The seat of a stair-climbing chair hangs on two level rails, one a side, within a welded steel frame.

Datum: where the rail's axis crosses that of the back post; X forward.

- Back post: 25 mm tube, leaning back at 110° from X.
- Front strut: 25 mm tube, rising forward at 40°; its axis crosses the rail's at X = 241.
- Two 25 mm cross tubes under the seat are welded to the inner side at X = 47 and 162. Together they bring at most 400 N down.
- A flat brace is welded along the top, from about X = 143 to 217.
- A 10 mm steel liner is welded level across the rail at X = 193.7, for the bolt of a control's clamp.
- The frame is coated after welding and used indoors.
- Two a year; one pattern must serve left and right.

I treat the rail as a beam between post and strut, with all 400 N on the forward cross tube. The moment is 400 × 162 × 79 / 241 = 21 N m. A 25 × 2 mm tube has a section modulus of 770 mm³, so the stress is 28 MPa. S355 carries that easily, and the tube matches its neighbours' diameter for welding.

Both ends are notched round 25 mm tubes: the rear at 110°, the front at 40°. The saddles' ears are trimmed 5 mm before the neighbour's axis, which removes the thin tips that would melt.

A 10.1 mm hole passes level through both walls at X = 193.7. It takes the liner with 0.1 mm of play, so the clamp's bolt cannot squash the tube. The hole lies at mid-height, where vertical bending stresses the wall least. With a through hole, and notches symmetrical about the rail's upright plane, it fits either side.

Post, strut and liner close the rail all round, and without a vent the heated air would blow through the last weld. A 3 mm hole through the underside wall at X = 100, midway across and clear of both cross tubes, lets it out and is kept open during welding. Bending there is 17 MPa, or about 51 MPa at the hole's edge, and the rail still fits either side.

CAD program (FreeCAD, mm):

```python
"""Upper rail. The origin is the brief's datum, with X forward, Y up and Z across the chair, so UP and DOWN lie level here."""

import math
import FreeCAD as App
import Part
from FreeCAD import Vector


def sin(degrees):
    return math.sin(math.radians(degrees))


def cos(degrees):
    return math.cos(math.radians(degrees))


WALL_TOP = 278
CARRIAGE_TOP = WALL_TOP + 28
RISER = (60, 60, 20)
BASE_Z = CARRIAGE_TOP + RISER[2]
BASE_T = 6
TUBE_D, TUBE_WALL, COPE_LAND = 25, 2, 5
FOOT = (60, 56, 8)
LOWER_Z = BASE_Z + BASE_T + FOOT[2] + TUBE_D / 2
UPPER_Z = LOWER_Z + 65
POST_X, POST_ANGLE, STRUT_X, STRUT_ANGLE = -218, 110, -78, 40
UPPER_X = [x + (UPPER_Z - LOWER_Z) * cos(angle) / sin(angle) for x, angle in ((POST_X, POST_ANGLE), (STRUT_X, STRUT_ANGLE))]
LINER_HOLE = 10.1  # welded across a tube where a bolt would crush it, and dressed flush
VENT_X, VENT_D = 100, 3  # lets hot air out of the closed rail; keep it open during welding
CLAMP_BOLT_X = -48
UP, DOWN = Vector(0, 0, 1), Vector(0, 0, -1)

length = UPPER_X[1] - UPPER_X[0]


def land_point(x, angle, way, y):
    """A point at height y on the flat land beside a cope."""
    return Vector(x + way * COPE_LAND / sin(angle) + y * cos(angle) / sin(angle), y, -TUBE_D)


start = Vector(-TUBE_D, 0, 0)
along = Vector(1, 0, 0)
part = Part.makeCylinder(TUBE_D / 2, length + 2 * TUBE_D, start, along)
part = part.cut(Part.makeCylinder(TUBE_D / 2 - TUBE_WALL, length + 2 * TUBE_D, start, along))

# Slanted ends, seen from the side
corners = [
    land_point(0, POST_ANGLE, 1, -TUBE_D),
    land_point(length, STRUT_ANGLE, -1, -TUBE_D),
    land_point(length, STRUT_ANGLE, -1, TUBE_D),
    land_point(0, POST_ANGLE, 1, TUBE_D),
]
outline = Part.Face(Part.makePolygon(corners + corners[:1]))
part = part.common(outline.extrude(UP * (2 * TUBE_D)))

# Copes around the back post and the front strut
for x, angle in ((0, POST_ANGLE), (length, STRUT_ANGLE)):
    axis = Vector(cos(angle), sin(angle), 0)
    part = part.cut(Part.makeCylinder(TUBE_D / 2, 6 * TUBE_D, Vector(x, 0, 0) - axis * (3 * TUBE_D), axis))

part = part.cut(Part.makeCylinder(LINER_HOLE / 2, TUBE_D, Vector(CLAMP_BOLT_X - UPPER_X[0], 0, TUBE_D / 2), DOWN))
part = part.cut(Part.makeCylinder(VENT_D / 2, TUBE_D, Vector(VENT_X, 0, 0), Vector(0, -1, 0)))  # the vent runs from the axis out through the underside

result = part
Part.show(result)
```
